- Covers a robot's drive board and carries its range sensor. Datum: the top face of the tray it stands over, in the middle of the four case screws, which is 0.5 forward of the tray's own middle; x forward, y left, z up.
- Board: 39 × 55, top at z 6.0, clamped from above. Its plugs reach z 15.8.
- Four M2.5 screws come from below at x ±16, y ±24.
- Three cable cuffs, 5.9 mm in diameter, lie in place before the case is fitted: at x −7 and 2 on the right, z 20.5; at x −8.5 on the left, z 19.5. They rest on upright gates of the floor piece, outer faces at y ±30: x −11.25 to 6.25 right, −12.75 to −4.25 left, each 0.8 wider a side toward the inside.
- Range sensor on the front: two M2 screws 37 apart, at z 20.
- A 2 mm light pipe shows through the top at x −8.5, y −3.
- Room: x from −24, and z up to 35.
- 10 a year.

The cables are already in place, so the case must come straight down over them. It is a cup with 2 mm walls, open below, and each side has a dovetailed cut-out that slides over its gate and closes on the cuffs from above. The flare keeps wall and gate in line.

At ten a year it is printed in PETG, top face down, so the walls and bosses grow upward from a flat start.

It measures 44 × 60 mm and its top stands at z 27.5, which leaves 9.7 mm over the plugs. Four corner bosses end at z 6.0 and press on the board when the screws are drawn into their threaded inserts. The rim stops 0.25 mm above the tray, so the clamp force goes to the board.

The front wall has two 2.4 mm holes for the sensor's screws. Matching 4.4 mm holes in the rear wall let a screwdriver through.

CAD program (CadQuery, mm):

```python
"""Controller case. A cup that comes down over the plugged board and its conduits; its corner bosses clamp the board on the floor's posts, and its rim stays clear of the tray."""

import math
import cadquery as cq

SIDES = (-1, 1)  # right, left
M2_CLEAR = 2.4
INSERT_L = 4
PCB = 1.6
CASE = (44, 60, 27.5)
CASE_WALL = 2
CASE_SCREW = (16, 24)
CASE_BOSS_D = 6.4
DRIVE_BOARD_Z = 4.4
CASE_PLAY = 0.25
LAMP_AT, LAMP_D = (-8.5, -3), 2
PORT_D = 6
GATE_LAND, GATE_FLARE = 1.5, 0.8  # under the ports the wall is a dovetailed gate that stands on the floor
PORTS = {"power": (-7, -1, 20.5), "switch": (2, -1, 20.5), "range": (-8.5, 1, 19.5)}  # x, side, z
RANGE_HOLES = 37
RANGE_Z = 20
CASE_SCREWS = [(i * CASE_SCREW[0], j * CASE_SCREW[1]) for i in SIDES for j in SIDES]


def gate(side, play):
    """The dovetail under one side's ports, seen from above, and its height."""
    ports = [(x, z) for x, at, z in PORTS.values() if at == side]
    x0, x1 = min(ports)[0] - PORT_D / 2 - GATE_LAND + play, max(ports)[0] + PORT_D / 2 + GATE_LAND - play
    outer, inner = side * CASE[1] / 2, side * (CASE[1] / 2 - CASE_WALL)
    return [(x0, outer), (x1, outer), (x1 + GATE_FLARE, inner), (x0 - GATE_FLARE, inner)], ports[0][1] - play


length, width, height = CASE
board_top, inside = DRIVE_BOARD_Z + PCB, height - CASE_WALL

case = (
    cq.Workplane("XY", origin=(0, 0, CASE_PLAY))
    .box(length, width, height - CASE_PLAY, centered=(True, True, False))
    .edges("|Z")
    .fillet(1.5)
    .faces(">Z")
    .edges()
    .chamfer(0.5)
)
case = case.cut(
    cq.Workplane("XY").box(length - 2 * CASE_WALL, width - 2 * CASE_WALL, inside, centered=(True, True, False))
)

for x, y in CASE_SCREWS:
    i, j, r = math.copysign(1, x), math.copysign(1, y), CASE_BOSS_D / 2
    far_x, far_y = i * (length - CASE_WALL) / 2, j * (width - CASE_WALL) / 2
    boss = (
        cq.Workplane("XY", origin=(0, 0, board_top))
        .moveTo(x - i * r, y)
        .threePointArc((x - i * r / math.sqrt(2), y - j * r / math.sqrt(2)), (x, y - j * r))
        .lineTo(far_x, y - j * r)
        .lineTo(far_x, far_y)
        .lineTo(x - i * r, far_y)
        .close()
        .extrude(inside - board_top)
    )
    case = case.union(boss)
case = case.cut(
    cq.Workplane("XY", origin=(0, 0, board_top)).pushPoints(CASE_SCREWS).circle(1.75).extrude(INSERT_L + 2)
)

for side in SIDES:
    corners, gate_height = gate(side, 0)
    case = case.cut(cq.Workplane("XY").polyline(corners).close().extrude(gate_height))
for x, side, z in PORTS.values():
    port = cq.Workplane("XZ", origin=(x, side * width / 2, z)).circle(PORT_D / 2).extrude(CASE_WALL, both=True)
    case = case.cut(port)

for end, d in ((1, M2_CLEAR), (-1, 4.4)):  # the range sensor's screws, and behind them holes for the driver
    holes = (
        cq.Workplane("YZ", origin=(end * length / 2, 0, RANGE_Z))
        .pushPoints([(side * RANGE_HOLES / 2, 0) for side in SIDES])
        .circle(d / 2)
        .extrude(CASE_WALL, both=True)
    )
    case = case.cut(holes)

case = case.cut(cq.Workplane("XY", origin=(*LAMP_AT, height)).circle(LAMP_D / 2 + 0.1).extrude(-CASE_WALL))

result = case
```
